Stacked 30 mm long, these sheets form the iron of a motor's stator round a four-pole magnet rotor 25 mm in diameter. From the rotor's axis outward, each sheet must carry six coils 60 degrees apart, each 6 mm deep along the radius and up to 5 mm high, over 0.25 mm slot paper and wound by a needle through the slots' mouths; three M3 screws pass on a 49 mm circle in line with every second coil, three moulded pegs locate in line with the others, and the housing's seats are 53.02 mm across. The field runs through 133 cycles a second at 4,000 rpm, and 1.2 million sheets are needed a year.

An alternating field calls for thin, insulated sheets. M400-50A at 0.5 mm is an ordinary grade for 133 Hz, and a progressive die suits more than a million pieces.

The bore is 26 mm, which leaves 0.5 mm of air round the rotor. Six teeth, 7 mm wide, carry the coils. The slots are 6.8 mm deep beside each tooth: 6 mm of coil, two thicknesses of paper and a little play. Their 2.2 mm mouths let the needle in.

Each tooth's flux splits two ways behind it, so the ring needs about half a tooth's width. It has 3.4 mm at its thinnest. The screws run in open notches 3.7 mm wide, placed behind the teeth, where they disturb that path least. All six notches are alike, and the three without a screw take the pegs. Two shallow grooves, 0.3 mm deep, keep the weld that joins the stack below the 53 mm outside.

CAD program (CadQuery, mm):

```python
"""Stator lamination."""

import math
import cadquery as cq

TIE_PCD = 49
STATOR_D = 53
SHEET_T = 0.5
TEETH = 6
STATOR_BORE = 26
TOOTH_W, TOOTH_FROM, TOOTH_TO = 7, 13.9, 20.7
SLOT_FLOOR, SLOT_MOUTH, SLOT_CORNER_R = 22.5, 2.2, 0.3
NOTCH_W = 3.7
SEAM_W, SEAM_DEPTH, SEAM_ANGLE = 1.2, 0.3, 30  # two grooves for the weld


def winding_slot():
    """A winding slot about +x, between two teeth, open toward the rotor."""
    half = math.radians(180 / TEETH)
    near, far, flank = TOOTH_FROM, TOOTH_TO, TOOTH_W / 2
    c, s = math.cos(half), math.sin(half)
    flank_near, flank_far = [(u * c + flank * s, u * s - flank * c) for u in (near, far)]
    outline = [
        (near / c, 0),
        (flank_near[0], -flank_near[1]),
        (flank_far[0], -flank_far[1]),
        (far / c, 0),
        flank_far,
        flank_near,
    ]
    floor = cq.Workplane("XY").box(SLOT_FLOOR, STATOR_D, SHEET_T, centered=(False, True, False))
    mouth = (
        cq.Workplane("XY")
        .box(TOOTH_TO - STATOR_BORE / 2, SLOT_MOUTH, SHEET_T, centered=(False, True, False))
        .translate((STATOR_BORE / 2 - 1, 0, 0))
    )
    return (
        cq.Workplane("XY")
        .polyline(outline)
        .close()
        .extrude(SHEET_T)
        .intersect(floor)
        .edges("|Z")
        .edges("<X or >Y or <Y")
        .fillet(SLOT_CORNER_R)
        .union(mouth)
    )


lamination = cq.Workplane("XY").circle(STATOR_D / 2).circle(STATOR_BORE / 2).extrude(SHEET_T)

slot = winding_slot()
for i in range(TEETH):
    lamination = lamination.cut(slot.rotate((0, 0, 0), (0, 0, 1), (i + 0.5) * 360 / TEETH))

lamination = (
    lamination
    # the tie screws lie in every second notch
    .polarArray(TIE_PCD / 2 + NOTCH_W / 2, 0, 360, TEETH)
    .slot2D(2 * NOTCH_W, NOTCH_W)
    .cutThruAll()
    .polarArray(STATOR_D / 2 + SEAM_W / 2 - SEAM_DEPTH, SEAM_ANGLE, 360, 2)
    .circle(SEAM_W / 2)
    .cutThruAll()
)

result = lamination
```
